Design the sheet for the stator core of an eight-pole servo motor, 133 Hz at rated speed. The core is also the motor's outer body, between two shields. All positions are from the shaft's axis.

- Rotor: 72 mm across; keep a 1 mm gap.
- Twelve coils, one on each tooth. A tooth carries up to about 0.9 mWb over a core 60 mm long. Each coil side needs 79 mm², and the winding needle a 3 mm passage.
- Shields: 130 mm square, with flats 79 mm wide and corners cut back to a 125 mm circle. M8 screws with 13 mm heads pass the corners on a 145 mm circle.
- Four M5 tie bolts at (±59.5, ±34).
- A 4 mm spring pin at (22, −60) from each shield.

The finished motor takes 110 of these sheets, so 330,000 a year. Five round sheets of another pattern at each end, which enter the shields, make up the rest of the core's 60 mm. Coolant spray reaches the outside, which will be painted.

At 133 Hz the iron loss calls for thin electrical steel: M400-50A, 0.5 mm thick. With 330,000 sheets a year a progressive die is the obvious tool. It punches holes and slots first, then cuts bore and outline at one station, so the air gap runs true to the body.

The bore is 74 mm. Teeth are 10 mm wide with parallel flanks: 0.9 mWb / (10 × 60 mm²) = 1.5 T. Slots reach 55 mm from the axis, which makes room for both coil sides and the needle, and their mouths are 3 mm wide.

The outline follows the shields. In the notched corners about 7 mm of yoke is left behind the slots, and the M8 heads clear the body by 3.5 mm.

Tie bolt holes are 5.5 mm, with 2.75 mm of metal to the edge. The pin hole is repeated on the opposite side, so a sheet also fits after half a turn.

The model, in FreeCAD:

```python
"""Stator lamination."""

from math import hypot, radians, tan

import FreeCAD as App
import Part
from FreeCAD import Vector

FRAME = 130
FLAT_W, FLAT_EDGE_R = 79, 4
NOTCH_D, NOTCH_ROOT_R = 125, 3
TIE_Y, TIE_Z = 59.5, 34
TIE_SPOTS = [(i * TIE_Y, j * TIE_Z) for i, j in ((1, 1), (-1, 1), (-1, -1), (1, -1))]
DOWEL_SPOT = (22, -60)
DOWEL_D = 4
CLEAR = {2.5: 2.9, 3: 3.4, 4: 4.5, 5: 5.5, 8: 9}
SHEET = 0.5
TEETH, STATOR_BORE, TOOTH_W, SLOT_MOUTH = 12, 74, 10, 3  # 1.5 T in the teeth, 1.4 T in the yoke
TOOTH_STEP = 360 / TEETH
SHOE_R, SHOE_SLOPE, YOKE_R, SLOT_CORNER_R = 40, 20, 55, 0.5


def turned(point, angle):
    turn = App.Rotation(Vector(0, 0, 1), angle)
    return tuple(turn.multVec(Vector(*point, 0)))[:2]


def upright_edges(shape):
    return [e for e in shape.Edges if e.BoundBox.ZLength > SHEET / 2]


def rounded_plate(length, width):
    plate = Part.makeBox(length, width, SHEET, Vector(-length / 2, -width / 2, 0))
    return plate.makeFillet(FLAT_EDGE_R, upright_edges(plate))


def body():
    """The square body, its corners notched for the mounting screws and their key."""
    plate = rounded_plate(FRAME, FLAT_W).multiFuse([
        rounded_plate(FLAT_W, FRAME),
        Part.makeCylinder(NOTCH_D / 2, SHEET),
    ]).removeSplitter()
    roots = [
        e for e in upright_edges(plate)
        if abs(hypot(e.CenterOfMass.x, e.CenterOfMass.y) - NOTCH_D / 2) < 0.001
    ]
    return plate.makeFillet(NOTCH_ROOT_R, roots)


def slot_side(r):
    """A point on a tooth's flank, r from the axis, seen from the slot that lies along +x."""
    return turned((r, -TOOTH_W / 2), TOOTH_STEP / 2)


def both_sides(points):
    return [*points, *[(x, -y) for x, y in reversed(points)]]


def slot_wall():
    """The corners of half a slot: the shoe's tip, its root and the yoke."""
    root = slot_side(SHOE_R)
    tip = (root[0] - (root[1] - SLOT_MOUTH / 2) * tan(radians(SHOE_SLOPE)), SLOT_MOUTH / 2)
    return [tip, root, (YOKE_R, root[1] + (YOKE_R - root[0]) * tan(radians(TOOTH_STEP / 2)))]


def stator_slot():
    wall = slot_wall()
    points = [Vector(x, y, 0) for x, y in both_sides([(STATOR_BORE / 2 - 1, SLOT_MOUTH / 2), *wall])]
    slot = Part.Face(Part.makePolygon([*points, points[0]])).extrude(Vector(0, 0, SHEET))
    root_x = wall[1][0]
    corners = [e for e in upright_edges(slot) if e.CenterOfMass.x > root_x - 0.01]
    return slot.makeFillet(SLOT_CORNER_R, corners)


def stator_opening():
    slot = stator_slot()
    slots = [slot.rotated(Vector(0, 0, 0), Vector(0, 0, 1), i * TOOTH_STEP) for i in range(TEETH)]
    opening = Part.makeCylinder(STATOR_BORE / 2, SHEET).multiFuse(slots).removeSplitter()
    return opening.rotated(Vector(0, 0, 0), Vector(0, 0, 1), TOOTH_STEP / 2)


sheet = body().cut(stator_opening())
for x, y in TIE_SPOTS:
    sheet = sheet.cut(Part.makeCylinder(CLEAR[5] / 2, SHEET, Vector(x, y, 0)))
for x, y in (DOWEL_SPOT, turned(DOWEL_SPOT, 180)):
    sheet = sheet.cut(Part.makeCylinder(DOWEL_D / 2, SHEET, Vector(x, y, 0)))

result = sheet.removeSplitter()
Part.show(result)
```
